On top of a 4 mm aluminium mast rod sits a satellite receiver in a round plastic case, 54 mm across with a flat base. The piece between them is what we need, ten a year. The case sticks down with a foam pad. Its cable leaves the base 17 mm from the centre through a 3.4 mm hole, so nothing may reach beyond 15 mm radius there.

Rod and piece are joined for good. The case may be knocked sideways with 10 N, about 17 mm above the lower end of this piece. It flies outdoors in dry weather, and every gram up there counts.

The pad needs area and the rod needs length, which makes a thin flange on a slim boss. I turn it from 6061 aluminium in one piece.

The flange is 22 mm across and 2 mm thick. That gives the adhesive 380 mm² and stays over 4 mm away from the cable's hole. The boss is 8 mm across, and the whole piece is 10 mm tall.

A blind bore, 4.1 mm wide and 7 mm deep, is glued to the rod. It stops 3 mm short of the top, so the pad gets an unbroken face and the rod has a definite seat. The knock puts 170 N mm into that joint, a couple of about 36 N over two thirds of the bore's length, which the glue and a 1.95 mm wall bear easily. A 1 mm fillet eases the corner under the flange.

The model, in FreeCAD:

```python
"""Mast cap."""

import math

import FreeCAD as App
import Part
from FreeCAD import Vector

MAST_BORE = 4.1
EDGE_BREAK = 0.4
CAP_D = 22
CAP_T = 2
CAP_BOSS_D = 8
CAP_H = 10
CAP_BORE = 7
CAP_FILLET = 1


boss, bore, c = CAP_BOSS_D / 2, MAST_BORE / 2, EDGE_BREAK
under = CAP_H - CAP_T

# Half of the section, as (radius, height), from the end of the fillet round to its start
points = [(boss + CAP_FILLET, under), (CAP_D / 2 - c, under), (CAP_D / 2, under + c), (CAP_D / 2, CAP_H),
          (0, CAP_H), (0, CAP_BORE), (bore, CAP_BORE), (bore, c),
          (bore + c, 0), (boss - c, 0), (boss, c), (boss, under - CAP_FILLET)]
lines = Part.makePolygon([Vector(r, 0, z) for r, z in points])

# The fillet between the boss and the underside of the cap
k = CAP_FILLET * (1 - math.sqrt(0.5))
fillet = Part.Arc(Vector(boss, 0, under - CAP_FILLET),
                  Vector(boss + k, 0, under - k),
                  Vector(boss + CAP_FILLET, 0, under)).toShape()

profile = Part.Face(Part.Wire(lines.Edges + [fillet]))
cap = profile.revolve(Vector(0, 0, 0), Vector(0, 0, 1), 360)

result = cap
Part.show(result)
```
